Inside a robot's balancer, springs push on a piston, and this rod carries their force out to a link. All lengths run from the piston's rear face toward the link.

- The piston's bore is Ø54 and 38 long. The springs push it rearward, so the rod must hold it from behind.
- Two PTFE-lined bushes, Ø50 and 40 long each, guide the rod over a stroke of 229.
- The link's end face lies at 556. It has an M24 × 3 thread, 40 deep. Once the link is tight, link and rod are drilled across together, Ø6 and 27 in from that face, for a spring pin.

The pull reaches 37 kN at each full stroke. The link is tightened at 350 Nm, while the rod is held from the rear through a Ø130 opening. Some moisture gets in at the front. Make 1,500 a year.

All the force passes along one round bar, so the rod is turned from 42CrMo4.

A Ø78 head, 14 thick, holds the piston from behind. It bears on it with about 19 MPa at full pull. Two flats, 65 across, take a tool through the rear opening. The seat in front is Ø54.05, a light press fit.

The running length is Ø49.94. It is to be ground and hard-chromed, because the bushes need a smooth track and moisture would rust bare steel.

At the link, 350 Nm gives a preload of 350 / (0.2 × 0.024) = 73 kN, about twice the pull, so the joint stays closed. The highest tension is in the Ø19.5 relief behind the thread: 73 kN over 299 mm² is 244 MPa. The M24 thread is 30 long, and a Ø6 hole across it takes the pin that locks the link. The program shows this hole finished, but it must not be drilled in the loose rod: where the thread stops at 350 Nm differs from one pair to the next, and two ready holes would not line up. It is drilled through link and rod together after tightening.

CAD program (OpenSCAD, mm):

```openscad
/* Pull rod. */

$fn = 96;

PRESS = 0.05;
PILOT_PLAY = 0.06;
LEAD_IN = 0.8;

ROD_D = 50;
ROD_LENGTH = 556;
PISTON_HUB = 38;
ROD_FLATS = 65;
ROD_PIN_D = 6;
ROD_PIN_X = 27;
PISTON_SEAT = 54;

HEAD_D = 78;
HEAD_T = 14;
NECK_D = 19.5;
NECK_LENGTH = 6;
END_D = 24;
END_LENGTH = 36;  // with the neck

eps = 0.01;

// The turned contour, with a lead-in on every edge that stands out.
module rod() {
    head = HEAD_D / 2;
    seat = (PISTON_SEAT + PRESS) / 2;
    shank = (ROD_D - PILOT_PLAY) / 2;
    neck = NECK_D / 2;
    tip = END_D / 2;
    neck_end = ROD_LENGTH + NECK_LENGTH;
    top = ROD_LENGTH + END_LENGTH;

    rotate_extrude()
        polygon([
            [0, -HEAD_T],
            [head - LEAD_IN, -HEAD_T],
            [head, -HEAD_T + LEAD_IN],
            [head, -LEAD_IN],
            [head - LEAD_IN, 0],
            [seat, 0],
            [seat, PISTON_HUB - LEAD_IN],
            [seat - LEAD_IN, PISTON_HUB],
            [shank, PISTON_HUB],
            [shank, ROD_LENGTH - LEAD_IN],
            [shank - LEAD_IN, ROD_LENGTH],
            [neck, ROD_LENGTH],
            [neck, neck_end],
            [tip - LEAD_IN, neck_end],
            [tip, neck_end + LEAD_IN],
            [tip, top - LEAD_IN],
            [tip - LEAD_IN, top],
            [0, top]
        ]);
}

module pin_hole() {
    translate([0, 0, ROD_LENGTH + ROD_PIN_X])
        rotate([0, 90, 0])
            cylinder(d = ROD_PIN_D, h = END_D + 2, center = true);
}

module head_flats() {
    for (angle = [0, 180])
        rotate([0, 0, angle])
            translate([ROD_FLATS / 2, -HEAD_D, -HEAD_T - eps])
                cube([HEAD_D, 2 * HEAD_D, HEAD_T + 2 * eps]);
}

difference() {
    rod();
    pin_hole();
    head_flats();
}
```
